This is the fixed, inner race at the pivot of a split hook. Let z run up the pivot's axis.

Sixteen 2 mm balls stand on an 11.2 mm circle at z = -0.7. The outer race round them has a mouth 13.24 mm across, from z = -2 up. The cast aluminium finger that holds your part has a 13 H6 bore from z = -9.8 to -2.4, with a counterbore below it, 15.4 mm across, down to the finger's underside at z = -11.

A pivot screw comes from above. Through it, any lift on the moving finger pulls your part upward; a load the other way presses it down. It has a 6.98 mm ground pilot down to z = -3.8 and an M6 × 0.5 thread down to z = -10.5. Its head's underside stays at z = 1.5. It is turned in until the balls have no play, and thread lock holds it there. The screw must stand square without play, since 60 N along the axis, 109 mm out on the moving finger, tips it. The hook is rinsed now and then. Quantity: 200 a year.

A ball track needs hardness, and rinsing rules out plain bearing steel, so I choose stainless 420. The part is turned with stock, tapped, hardened at its track, and ground there, on the press fit and in the pilot's seat.

The body is 13.02 mm across for a press fit in the 13 mm bore. A 15 × 1.2 mm flange fills the counterbore's depth and takes any upward pull; the press fit has to hold the other way.

The track's groove has a 1.05 mm radius for balls of 1 mm radius, so they touch it without jamming. Above it a 0.5 mm bevel leads the part into a ring of balls already held in grease.

Inside, a 7 mm seat runs from the top down to z = -4.5 and steadies the screw's pilot. The 0.02 mm between them, over 4.5 mm of pilot, would let the finger rock by about 0.5 mm at 109 mm out, so the thread lock must fill the seat as well as the thread. Below it, an M6 × 0.5 thread 6.5 mm long takes the screw, and the fine pitch lets the play be set closely.

The part in build123d (millimetres):

```python
"""Cone race."""

from math import sqrt
from build123d import *

LOWER_HUB_UNDER = -11
PIVOT_BALL_D = 2
BALL_CIRCLE_R = 5.6
BALL_ROWS = (-0.7, 2.9)
GROOVE_R = 1.05
RACE_PRESS = 0.02
BALL_LEAD = 0.5
CONE_D, CONE_UNDER, CONE_TOP, CONE_FLANGE_D, CONE_SHOULDER = 13, LOWER_HUB_UNDER, 0.7, 15, LOWER_HUB_UNDER + 1.2
PIVOT_D = 6
PILOT_D = 7
PILOT_FLOOR = -4.5


def turned(profile):
    """A closed outline of (radius, z) corners for a revolve; a third number rounds that corner."""
    with BuildSketch(Plane.XZ) as section:
        Polygon(*[p[:2] for p in profile], align=None)
        for p in profile:
            if len(p) > 2:
                fillet(section.vertices().sort_by_distance((p[0], p[1], 0))[0], p[2])
    return section.sketch.faces()[0]


RACE = GROOVE_R - (GROOVE_R - PIVOT_BALL_D / 2) * sqrt(0.5) + 0.005  # from a ball's centre to the walls of its groove
CONE_R = (CONE_D + RACE_PRESS) / 2


def cone_profile(stock=0):
    wall, floor, outside, bore = BALL_CIRCLE_R - RACE + stock, BALL_ROWS[0] - RACE + stock, CONE_R + stock, PILOT_D / 2 - stock
    return [(PILOT_D / 2 + 0.15, CONE_TOP), (wall - BALL_LEAD, CONE_TOP), (wall, CONE_TOP - BALL_LEAD), (wall, floor, GROOVE_R - stock), (outside - 0.3, floor), (outside, floor - 0.6),
            (outside, CONE_SHOULDER), (CONE_FLANGE_D / 2, CONE_SHOULDER), (CONE_FLANGE_D / 2, CONE_UNDER), (PIVOT_D / 2, CONE_UNDER),
            (PIVOT_D / 2, PILOT_FLOOR), (bore, PILOT_FLOOR), (bore, CONE_TOP - 0.15 - stock)]


with BuildPart() as part:
    revolve(turned(cone_profile()), Axis.Z)

result = part.part
```
